Open tube ends on our service railings are sharp and collect grinding dust. We need a closure for them.

The rails are square steel tube, 30 x 30 mm outside with 4 mm walls and 6 mm outer corner radii, cut square. The closure sits on the end face, centred on the tube, and stays there for good. People slide their hands over it, so nothing may stand out past the tube's sides. It carries no load beyond a knock. The railing stands indoors. There are 18 ends on a machine and 24 machines a year, so 432 pieces.

A flat square of S235 sheet, welded on, is enough. A push-in plastic plug can be pulled out, so it wouldn't stay for good.

I make it 28 x 28 mm, 1 mm in from the tube all round. That step gives the weld a corner to lie in, but it doesn't hold the whole bead: a 2 mm fillet, about the least that MAG welding lays, reaches 1 mm past the sides. So the welder grinds the bead flush with the tube's sides all round. The cap still covers 3 mm of the 4 mm wall. Its corners have a 5 mm radius, which keeps the same 1 mm step round the tube's 6 mm corners.

Nothing loads it, so 1.9 mm sheet will do. The pieces are too small to deburr one by one; they are cut from sheet and tumbled in a batch. There is no top or bottom, so the welder can't fit one wrongly.

CAD program (build123d, mm):

```python
"""Handrail cap."""

from collections import namedtuple
from build123d import *

T2 = 1.9
EDGE_BREAK = 0.3  # chamfer for plates with broken=True; this cap is tumbled instead
Tube = namedtuple("Tube", "w h wall r")
RAILING = Tube(30, 30, 4, 6)


def corners(across, along):
    return [(across[0], along[0]), (across[1], along[0]), (across[1], along[1]), (across[0], along[1])]


def outline(points, radius=0, mode=Mode.ADD):
    """A polygon with rounded corners in the sketch at hand."""
    face = Face(Wire.make_polygon(points))
    add(face.fillet_2d(radius, face.vertices()) if radius else face, mode=mode)


def break_edges(faces):
    """Chamfers all round these faces of the part at hand."""
    chamfer(faces.edges(), EDGE_BREAK)


def plate(points, thickness, radius=0, broken=False):
    with BuildPart() as part:
        with BuildSketch():
            outline(points, radius)
        extrude(amount=thickness)
        if broken:
            break_edges(part.faces().filter_by(Plane.XY))
    return part.part


width = RAILING.w - 2
length = RAILING.h - 2
thickness = T2
radius = RAILING.r - 1
broken = False

result = plate(corners((-width / 2, width / 2), (-length / 2, length / 2)), thickness, radius, broken)
```
